- The part joins a servo's first gear wheel to its second stage, and turns freely on another gear's shaft.
- Datum: the wheel's seating face, z = 0, wheel on the plus side.
- Wheel: 1.2 mm thick, pressed on. Its toothed hole has 13 gaps, 4.18 mm across the tips and 3.7 mm at the roots.
- Driven gear: 47 teeth, module 0.3, profile shift −0.5, axis 9 mm away, teeth from z −0.25 to −1.75.
- Shaft: hardened, ground, 2.485 mm.
- Thrust faces of the neighbours: z +1.45 and z −2.05.
- Torque 0.054 N m at stall; 3,810 rpm without load; greased.
- One per servo, 6,000 a year.

A 9 mm centre distance with 47 teeth of module 0.3 leaves 13 for this pinion. The tooth force is only 0.054 N m / 1.95 mm = 28 N, so tempered 42CrMo4 will do. Without a later quench, the reamed bore keeps its size.

A shift of +0.5 thickens the teeth and lifts the root to 3.45 mm. That leaves 0.46 mm of steel round the 2.52 mm bore. Pressing the wheel on closes the bore by about 0.01 mm, for a running play of 0.025 mm.

The same teeth run on through the wheel, cut down to 4.2 mm. They are 0.02 mm tight on their tips and carry the torque as a spline. The step at z = 0 seats the wheel.

The working teeth are 1.9 mm long and overlap the driven gear at both ends. Plain hubs at z +1.4 and −2.0 take the thrust, with 0.05 mm of play each.

CAD program (CadQuery, mm):

```python
"""First pinion."""

import math
import cadquery as cq

LEAD_IN = 0.3
SEAT_EDGE = 0.2
PRESSURE_ANGLE = 20
FIRST_PINION = (0.3, 13, 0.5, 0.015)  # module, teeth, shift, thinning
FIRST_BORE = 2.52  # closes by 0.01 under the wheel
STUB_D = 4.2
HUB_D = 3.4
STUB_HUB_L = 0.2
TEETH_HUB_L = 0.1
FIRST_WHEEL_T = 1.2
FIRST_PINION_T = 1.9


def polar(radius, degrees):
    return radius * math.cos(math.radians(degrees)), radius * math.sin(math.radians(degrees))


def tip_d(gear):
    module, teeth, shift, _ = gear
    return module * (teeth + 2 + 2 * shift)


def root_d(gear):
    module, teeth, shift, _ = gear
    return module * (teeth - 2.5 + 2 * shift)


def half_tooth(gear, radius, play=0):
    """Half the angle that an involute tooth takes up at a radius, with play on each flank."""
    module, teeth, shift, thinning = gear
    pitch, pressure = module * teeth / 2, math.radians(PRESSURE_ANGLE)
    thickness = module * (math.pi / 2 + 2 * shift * math.tan(pressure)) - thinning + 2 * play
    there = math.acos(min(pitch * math.cos(pressure) / radius, 1))
    return math.degrees(thickness / (2 * pitch) + math.tan(pressure) - pressure - math.tan(there) + there)


def toothed(gear):
    """A spur gear's outline, with a tooth on +X."""
    module, teeth, *_ = gear
    root, tip = root_d(gear) / 2, tip_d(gear) / 2
    start = max(root, module * teeth / 2 * math.cos(math.radians(PRESSURE_ANGLE)))
    flank = [(r, half_tooth(gear, r)) for r in (start + (tip - start) * f for f in (0, 0.15, 0.4, 0.7, 1))]
    foot, land, pitch = flank[0][1], flank[-1][1], 360 / teeth
    outline = cq.Workplane("XY").moveTo(*polar(root, -foot))
    for at in (k * pitch for k in range(teeth)):
        if start > root:
            outline = outline.lineTo(*polar(start, at - foot))
        outline = (
            outline
            .spline([polar(r, at - half) for r, half in flank[1:]], includeCurrent=True)
            .threePointArc(polar(tip, at), polar(tip, at + land))
            .spline([polar(r, at + half) for r, half in flank[-2::-1]], includeCurrent=True)
        )
        if start > root:
            outline = outline.lineTo(*polar(root, at + foot))
        outline = outline.threePointArc(polar(root, at + pitch / 2), polar(root, at + pitch - foot))
    return outline.close()


def compound_pinion(gear, face, wheel):
    """Full teeth below z = 0, which is the shoulder; shortened teeth with a lead-in above it, for the wheel; a plain hub at each end."""
    hub = (
        cq.Workplane("XY", origin=(0, 0, -face - TEETH_HUB_L))
        .circle(HUB_D / 2)
        .extrude(TEETH_HUB_L + face + wheel + STUB_HUB_L)
    )
    return (
        cq.Workplane("XY")
        .circle(STUB_D / 2)
        .extrude(wheel)
        .faces(">Z")
        .edges()
        .chamfer(LEAD_IN)
        .intersect(toothed(gear).extrude(wheel))
        .union(toothed(gear).extrude(-face))
        .union(hub)
    )


result = (
    compound_pinion(FIRST_PINION, FIRST_PINION_T, FIRST_WHEEL_T)
    .faces(">Z")
    .workplane(origin=(0, 0, 0))
    .hole(FIRST_BORE)
    .edges(cq.selectors.RadiusNthSelector(0))
    .chamfer(SEAT_EDGE)
)
```
